Your part is the driving gear of a robot's roll axis. It bolts to the output hub of a strain wave reducer and turns a larger gear beside it.

Datum is the hub's end face. The hub is 38 mm in diameter and stands 4 mm out of the reducer's case, with six M5 threads, 11 mm deep, on a 27 mm circle. The driven gear has 68 teeth of module 1.5, 20 degrees, and is 12 mm wide, from 1 mm behind the datum to 11 mm in front. The centres are 82.5 mm apart. A housing wall stands 15 mm in front of the datum, and the bore round your gear is 70 mm.

The reducer gives 34 N m steadily and 44 at peak, in both directions, in grease. Backlash is set at assembly, so the teeth must run true to the hub. We can't grind teeth. 1,200 a year.

The centre distance settles the teeth: 2 × 82.5 / 1.5 = 110 in all, less 68 leaves 42.

Teeth that can't be ground mustn't warp after cutting. So the blank is 42CrMo4 that comes tempered, the pilot is ground first, and the teeth are hobbed last, true to that pilot. Nitriding then hardens the surface without a quench.

At peak the teeth carry 44 / 0.0315 = 1.4 kN. Over 12 mm of face that bends their roots with about 200 MPa, which this steel bears easily.

The gear is 14 mm wide and overlaps its mate by 1 mm on each side. A 2 mm recess, 38 mm across, centres it on the hub. Six counterbores sink the M5 heads flush, 3 mm clear of the wall. At 6 kN each and a friction of 0.15 the screws hold 6 × 6 × 0.15 × 13.5 = 73 N m. Each tooth is thinned by 0.03 mm for backlash.

CAD program (FreeCAD, mm):

```python
"""Roll pinion. z = 0 is its back face, 2 mm behind the hub's end face, and +z points away from the reducer."""

import math
import FreeCAD as App
import Part
from FreeCAD import Vector


def ring(count, circle):
    """Spots on a bolt circle."""
    return [polar(circle / 2, math.tau * k / count) for k in range(count)]


def polar(radius, angle, level=0):
    return Vector(radius * math.cos(angle), radius * math.sin(angle), level)


CLEAR = {3: 3.4, 4: 4.5, 5: 5.5, 6: 6.6, 8: 9, 10: 11, 16: 18}
COUNTERBORE = {3: 6, 4: 8, 5: 9.5, 6: 11, 8: 15, 10: 18}
WAVE_HUB = 38
WAVE_HUB_CIRCLE = 27
ROLL_MODULE = 1.5
ROLL_PINION = 42


def tip(module, teeth):
    return module * (teeth / 2 + 1)


BACKLASH = 0.02
ROLL_FACE = 12


def flank(module, teeth, backlash):
    """Radius and half angle of an involute tooth of 20 degrees, from root to tip."""
    pressure, pitch = math.radians(20), module * teeth / 2
    base, root, top = pitch * math.cos(pressure), pitch - module * 1.25, tip(module, teeth)
    half = (math.pi / 2 - backlash / module) / teeth + math.tan(pressure) - pressure
    radii = [root + (top - root) * k / 4 for k in range(5)]
    return [(r, half - math.tan(math.acos(base / r)) + math.acos(base / r)) for r in radii]


def spline(points):
    curve = Part.BSplineCurve()
    curve.interpolate(points)
    return curve.toShape()


def spur_gear(module, teeth, start, end):
    """A spur gear that has a tooth on +x."""
    side = flank(module, teeth, BACKLASH * module)
    root, root_half = side[0]
    edges = []
    for k in range(teeth):
        middle = math.tau * k / teeth
        following = math.tau * ((k + 1) % teeth) / teeth
        right = [polar(r, middle - half, start) for r, half in side]
        left = [polar(r, middle + half, start) for r, half in side]
        edges.append(spline(right))
        edges.append(Part.Arc(right[-1], polar(tip(module, teeth), middle, start), left[-1]).toShape())
        edges.append(spline(left[::-1]))
        edges.append(Part.LineSegment(left[0], polar(root, following - root_half, start)).toShape())
    return Part.Face(Part.Wire(edges)).extrude(Vector(0, 0, end - start))


part = spur_gear(ROLL_MODULE, ROLL_PINION, 0, ROLL_FACE + 2)

# Bore and hub recess, with a 0.5 mm chamfer at the recess's mouth
profile = [(0, 0), (WAVE_HUB / 2 + 0.5, 0), (WAVE_HUB / 2, 0.5), (WAVE_HUB / 2, 2),
           (5, 2), (5, ROLL_FACE + 2), (0, ROLL_FACE + 2), (0, 0)]
section = Part.Face(Part.makePolygon([Vector(r, 0, z) for r, z in profile]))
part = part.cut(section.revolve(Vector(0, 0, 0), Vector(0, 0, 1), 360))

# Counterbored screw holes
for spot in ring(6, WAVE_HUB_CIRCLE):
    part = part.cut(Part.makeCylinder(COUNTERBORE[5] / 2, 6, spot + Vector(0, 0, 9)))
    part = part.cut(Part.makeCylinder(CLEAR[5] / 2, 9, spot + Vector(0, 0, 1)))

result = part
Part.show(result)
```
